A miniature solenoid valve needs a pressure-tight liner between its coil and its moving plunger. Each regulator has two such valves, so we need 20,000 a year. Heights are from the ledge in the valve base on which the liner stands.
- Inside: a steel plunger, 5.9 mm in diameter, slides 0.3 mm and reaches up to 14.1 mm. Above it a 5.95 mm fixed core is pushed in from the top. The core's O-ring has a 1 mm cord on a 4.5 mm groove, at 20.9 mm.
- Outside: an O-ring of 7 mm bore and 1.5 mm cord lies in a 9.4 mm recess, from 0.7 to 2.9 mm. Above it are a steel plate with a 7.2 mm hole and a coil former with a 7.15 mm bore.
- The ledge is open to 6.3 mm diameter. A steel yoke closes the top at 24.1 mm.
- Magnetic flux must cross the wall to the plunger, not run along it.
- Dry, unlubricated air at 1.0 MPa, proof tested at 1.5 MPa.

A steel liner would carry flux past the gap between plunger and core and weaken the pull, so this is brass. It is sawn from drawn tube, which already has the outside size, and only the bore is reamed.

The outside is 7 mm, to suit the lower O-ring: the 9.4 mm recess leaves 1.2 mm for its 1.5 mm cord, a 20% squeeze. The 6.1 mm bore gives the plunger 0.1 mm all round and squeezes the core's ring from 1 to 0.8 mm.

That leaves a wall of 0.45 mm. Thin is good here, as the wall is part of the magnetic gap between plate and plunger. It is strong enough: 1.5 × 6.1 / (2 × 0.45) = 10 MPa at proof.

On its groove the core's ring measures about 6.5 mm outside. The top is therefore countersunk to 6.6 mm, so the ring is pressed in gradually and not cut by a sharp edge. A length of 23.7 mm stays 0.4 mm short of the yoke, which then can't crush the tube.

The part in OpenSCAD (millimetres):

```openscad
// Guide tube.

$fn = 96;

GUIDE_TUBE_D = 7;
GUIDE_TUBE_BORE = 6.1;
GUIDE_TUBE_MOUTH = 6.6;
GUIDE_TUBE_L = 23.7;
eps = 0.01;

module countersink(d, angle = 90) {
    depth = d / 2 / tan(angle / 2);
    translate([0, 0, -depth])
        cylinder(h = depth + eps, r1 = 0, r2 = d / 2 + eps * tan(angle / 2));
}

module tube(outer, inner, length) {
    difference() {
        cylinder(d = outer, h = length);
        translate([0, 0, -eps])
            cylinder(d = inner, h = length + 2 * eps);
    }
}

difference() {
    tube(GUIDE_TUBE_D, GUIDE_TUBE_BORE, GUIDE_TUBE_L);
    translate([0, 0, GUIDE_TUBE_L])
        countersink(GUIDE_TUBE_MOUTH);
}
```
